One pin for three places, please. Each time it stands out from one side of a crank and carries a flat link, 6 mm thick.

- Crank: 12 mm thick steel with a 10 mm bore, 25 mm from its shaft. In two of the places a plate passes 2.3 mm behind the crank.
- Two of the links are eyes with a 12 mm hole, at the ends of toggle spring rods. They push with up to 1,320 N and turn on the pin while the crank swings 150°.
- The third link is a locking bar that only rests on the pin with its lower edge, lightly loaded.

The link needs a little play sideways but must never slip off. The spring acts with a jerk as it passes dead centre. The mechanism is greased, stands indoors, and is reached only by taking off a front panel. With 600 units a year that makes 1,800 pins.

Held at one end only, the pin is bent by every push of the spring, so it is turned from 42CrMo4 bar that comes hardened and tempered. No heat treatment follows that could distort it.

The seat is ground to 10.03 mm and pressed into the crank's 10 mm bore. It is 12 mm long, as the crank is thick, so nothing sticks out toward the plate behind. A shoulder sets the depth.

The link runs on a journal of 11.95 mm, 6.6 mm long: 6 mm for the link and 0.3 mm of play on either side. A solid head, 17 mm across and 3 mm thick, keeps it on, so there is no clip to come loose.

The push acts 3.3 mm from the crank's face. On the 10 mm seat that gives 1,320 × 3.3/99 = 44 MPa. The eye presses on the journal with 1,320/(12 × 6) = 18 MPa.

The model, in build123d:

```python
"""Link pin."""

from functools import cache
from build123d import *

RUN = 0.05
TIGHT = 0.03
PLAY = 0.3
LEVER_T = 12
LINK_T = 6
CRANK_PIN = 10


def turn(*profile, mode=Mode.ADD):
    """A closed (radius, z) profile, revolved about z; a third number rounds that corner."""
    with BuildSketch(Plane.XZ) as section:
        Polygon(*[p[:2] for p in profile], align=None)
        for r, z, radius in [p for p in profile if len(p) == 3]:
            fillet(section.vertices().sort_by_distance((r, z, 0))[0], radius)
    revolve(section.sketch, Axis.Z, mode=mode)


def stepped(*steps, start=0, lead=0.5):
    """A shaft along z from (diameter, z where it ends) steps, with a lead-in at both ends."""
    profile, z = [], start
    for d, end in steps:
        profile += [(d / 2, z), (d / 2, end)]
        z = end
    first, last = profile[0][0], profile[-1][0]
    turn((0, start), (first - lead, start), (first, start + lead), *profile[1:-1], (last, z - lead), (last - lead, z), (0, z))


@cache
def make_link_pin():
    neck = LEVER_T + LINK_T + 2 * PLAY
    with BuildPart() as part:
        stepped((CRANK_PIN + TIGHT, LEVER_T), (12 - RUN, neck), (17, neck + 3))
    return part.part


result = make_link_pin()
```
